A mower's belts are tightened by moving a shaft tube along the belt line, and this piece clamps the tube's end to the hood's side plate. Its datum is the tube's axis with the belts at nominal length. The tube ends in an 80 mm round boss, chamfered 1 mm, that stops 3 mm short of the side plate's inner face. A collar of 81 mm bore and 89 mm outside extends the grip along the boss. Two M12 carriage bolts come through the side plate, 58 mm either side of the axis, and their 12 mm square necks stand 1.7 mm proud of it. The boss moves 20 mm towards the rotor and 12 mm away. Belts pull with 1.8 kN along the line, which a jack takes; this piece holds the boss sideways. It works outdoors; 1,000 are wanted yearly.

The piece moves with the boss while the bolts stand still, so it needs a close round hole and two long slots. I laser cut it from 7.94 mm S235. With 3 mm lost at the boss's end and 1 mm at its chamfer, that still puts 4 mm of plate on the boss, and the welded collar adds the rest.

The hole is 80.6 mm, 0.3 mm clear all round. The slots are 13 mm wide, with end centres 40 mm apart. The travel needs only 32, but the bolts' square necks stand in the slots and would jam in the round ends; the extra 4 mm at each end keeps their corners free. As the travel is uneven, the slots sit 4 mm off centre, away from the rotor.

The outline is a rounded hexagon 152 mm wide. It leaves about 11 mm of steel on both sides of each slot, and 20 mm above and below the hole.

CAD program (CadQuery, mm):

```python
"""Tension plate."""

import cadquery as cq

HEAVY = 7.94
CLEAR = {6: 6.6, 8: 9, 10: 11, 12: 13, 16: 18}  # clearance holes
TRAVEL = 40  # between a slot's end centres; the boss uses 32 of it
BOSS_D = 80
TENSION_OUTLINE = [(0, 64), (76, 36), (76, -36), (0, -64), (-76, -36), (-76, 36)]
TENSION_BOLT = 58


plate = (
    cq.Workplane("XY")
    .polyline(TENSION_OUTLINE)
    .close()
    .extrude(HEAVY)
    .edges("|Z and (>Y or <Y)")
    .fillet(50)
    .edges("|Z and (>X or <X)")
    .fillet(15)
    .faces(">Z")
    .workplane(origin=(0, 0, HEAVY))
    .circle(BOSS_D / 2 + 0.3)
    .pushPoints([(-TENSION_BOLT, 4), (TENSION_BOLT, 4)])  # set high, as the bolts' square necks stand in them
    .slot2D(TRAVEL + CLEAR[12], CLEAR[12], 90)
    .cutThruAll()
)

result = plate
```
